Air for cooling a propeller motor comes through eight windows in its rotor cap, between radii 22 and 48 mm. This part turns with the cap and throws that air outward.

Depths are from the propeller's seat, into the motor.

- The seat is the end of a round boss, 36 mm across.
- Flat land on the cap's eight arms at depth 6.6 mm, out to radius 34 mm, with four M2.5 threads at radius 27 mm.
- The arms, 6.2 mm wide, then fall to depth 9.5 mm from radius 38 to 47 mm, and on to 11.9 mm at the rim.
- At each arm the rim has a lug 8 mm wide; between lugs it slopes as the arms do to radius 51.5 mm, and from there out it lies at depth 12.5 mm.
- Keep 3 mm below the seat's plane and within 110 mm diameter.
- Up to 4,000 rpm, either way round. Wet mist.
- 200,000 a year.

It has to pump in both directions, so the vanes are straight and radial. A closed disc, 1.1 mm thick and 106.4 mm across, lies over the windows and makes the air turn outward between them.

There are 32 vanes, 0.9 mm thick where they are highest and thicker toward the disc by 1 degree of draft a side. They start at radius 39 mm, just beyond the arms' thick part, and their edges follow the cap 0.15 mm off. They are 2.75 mm high beside the arms' thin part and 5.75 mm at the rim. The vanes nearest an arm stand 5.6 degrees to either side of it, so the lugs lie between vanes.

At the rim's 22 m/s, spinning puts under 1 MPa in the plastic. PA6-GF30 carries that easily, and disc and vanes come from one mould without slides. The bore is 36.2 mm, to centre on the boss, and four 2.9 mm holes take the screws.

CAD program (CadQuery, mm):

```python
"""Fan cover. z runs into the motor, and the propeller's seat is at z = -36."""

from math import radians, tan
import cadquery as cq

SMALL_CLEAR = 2.9
LEAD_IN = 0.3
CAN_D = 107
BAND_END = -23.5
LUG_END = -24.1
CONE_R = 47
ARM_THIN_Z = -26.5
PROP_SEAT_D = 36
FAN_D, FAN_Z, FAN_T, VANES, VANE_T = 106.4, -29.4, 1.1, 32, 0.9
VANE_IN_R, VANE_GAP, VANE_STEP_R, FAN_SCREW_R, FAN_SCREWS, FAN_PLAY = 39, 0.15, 52.3, 27, 4, 0.2
FAN_END = FAN_Z - FAN_T


def turned(profile):
    """The half section (r, z) of a round piece."""
    return cq.Workplane("XZ").polyline(profile).close()


r, bore, lean = FAN_D / 2, (PROP_SEAT_D + FAN_PLAY) / 2, tan(radians(1))
high = BAND_END - FAN_Z

# its edge follows the rotor cap
step_z = ARM_THIN_Z + (LUG_END - ARM_THIN_Z) * (VANE_STEP_R - CONE_R) / (CAN_D / 2 - LEAD_IN - CONE_R)
edge = [(r - 0.2, BAND_END), (VANE_STEP_R, BAND_END), (VANE_STEP_R - 0.05, step_z), (CONE_R, ARM_THIN_Z), (VANE_IN_R + 2, ARM_THIN_Z)]
side = (
    cq.Workplane("XZ")
    .polyline([(VANE_IN_R, FAN_Z), (r - 0.05, FAN_Z)] + [(x, z - VANE_GAP) for x, z in edge])
    .close()
    .extrude(VANE_T, both=True)
)
vane = (
    cq.Workplane("YZ")
    .workplane(offset=VANE_IN_R - 1)
    .polyline([(-VANE_T / 2 - lean * high, FAN_Z), (VANE_T / 2 + lean * high, FAN_Z), (VANE_T / 2, BAND_END), (-VANE_T / 2, BAND_END)])
    .close()
    .extrude(r - VANE_IN_R + 1)
    .intersect(side)
)

fan = (
    turned([(bore, FAN_END), (r, FAN_END), (r, FAN_Z), (bore + LEAD_IN, FAN_Z), (bore, FAN_Z - LEAD_IN)])
    .revolve(360, (0, 0), (0, 1))
    .faces("<Z")
    .workplane(origin=(0, 0, 0))
    .polarArray(FAN_SCREW_R, 0, 360, FAN_SCREWS)
    .hole(SMALL_CLEAR)
)
for i in range(VANES):
    fan = fan.union(vane.rotate((0, 0, 0), (0, 0, 1), (180 + 360 * i) / VANES))

result = fan
```
